Needed: the platform in a robot's chest that carries the neck bearing and the servo that turns the head. 12 a year, indoors.

Datum: the neck axis and the platform's top face; x forward, y left.
- Bearing housing, from above: 25 mm spigot, 4 mm long; 52 mm flange with three M4 screws on 21 mm radius, at 60°, 180° and 300°.
- Servo, from above, shaft down at x −42, y 0: case 20 × 40 mm, centred at y 10 and reaching 10 mm below its lugs; four M3 screws on 10 × 48 mm.
- Four posts below, 10 mm across with M4 threads: x −67 and 27, y ±25.
- Collar on top: M3 screws at x 8, y ±34.
- Back hatch: two level M3 screws from behind, y ±33, about 3 mm below the top, meeting the platform at x −74.

The head weighs 1.6 kg. The geared servo can put 7 N m on the neck.

Everything lies in one plane, so a flat plate does it: 6061-T6, laser-cut, with the precise holes drilled and reamed in a jig. One plate holds both the servo and the 25 mm bore, so no joint between plates adds to the error in the gears' 42 mm centre distance.

The hatch's screws decide the thickness. They thread into the rear edge, and 6.35 mm leaves (6.35 − 3)/2 = 1.7 mm beside an M3 thread; 4.76 mm stock would leave 0.9 mm.

The plate is 108 × 84 mm. It reaches back to the hatch's screws at −74 and forward to 34, 7 mm past the front posts' centres. A window of 20.8 × 40.8 mm lets the servo's case through with 0.4 mm all round, while its lugs rest on top. Housing, servo and collar screw into threads in the plate, so no nuts are needed underneath. The posts' screws pass through 4.5 mm holes.

The model, in CadQuery:

```python
"""Neck plate. Its origin is on the neck axis at mid-thickness; the top face is z = 3.175."""

import cadquery as cq

SIDES = (-1, 1)  # right, left
PLATE = 6.35
PITCH = {3: 0.5}
CLEAR = {4: 4.5}
HATCH_SCREWS = 33
MODULE = 1
NECK_POSTS = [(x, s * 25) for x in (-67, 27) for s in SIDES]
HOUSING_SCREWS = 21
COLLAR_SCREWS = [(8, -34), (8, 34)]
PAN_TEETH = 56
PAN_PINION_TEETH = 28
PAN_X = -MODULE * (PAN_TEETH + PAN_PINION_TEETH) / 2
SERVO, SERVO_HOLES, SERVO_SHAFT = (40, 20), (48, 10), 10  # standard servo: the shaft stands 10 from the middle
NECK_PLATE = (-74, 34, 42)  # back, front, half width
HOUSING_PILOT = 25

back, front, half_width = NECK_PLATE
servo_screws = [(PAN_X + i * SERVO_HOLES[1] / 2, SERVO_SHAFT + j * SERVO_HOLES[0] / 2) for i in SIDES for j in SIDES]

servo_window = (
    cq.Workplane("XY", origin=(PAN_X, SERVO_SHAFT, 0))
    .box(SERVO[1] + 0.8, SERVO[0] + 0.8, 2 * PLATE)
    .edges("|Z")
    .fillet(0.5)
)

plate = (
    cq.Workplane("XY", origin=((back + front) / 2, 0, 0))
    .box(front - back, 2 * half_width, PLATE)
    .edges("|Z")
    .fillet(6)
    .cut(servo_window)
)

# Holes along -z
plate = (
    plate.faces(">Z")
    .workplane(origin=(0, 0, 0))
    .hole(HOUSING_PILOT)
    .polarArray(HOUSING_SCREWS, 60, 360, 3)
    .hole(4)
    .pushPoints(servo_screws + COLLAR_SCREWS)
    .hole(3)
    .pushPoints(NECK_POSTS)
    .hole(CLEAR[4])
)

# Blind tapped holes in the back edge, each with its core drilled deeper
hatch_screws = cq.Workplane("YZ", origin=(back, 0, 0)).pushPoints([(s * HATCH_SCREWS, 0) for s in SIDES])
threads = hatch_screws.circle(3 / 2).extrude(7.5)
cores = (
    cq.Workplane("YZ", origin=(back, 0, 0))
    .pushPoints([(s * HATCH_SCREWS, 0) for s in SIDES])
    .circle((3 - PITCH[3]) / 2)
    .extrude(7.5 + 3 * PITCH[3])
)

result = plate.cut(threads).cut(cores)
```
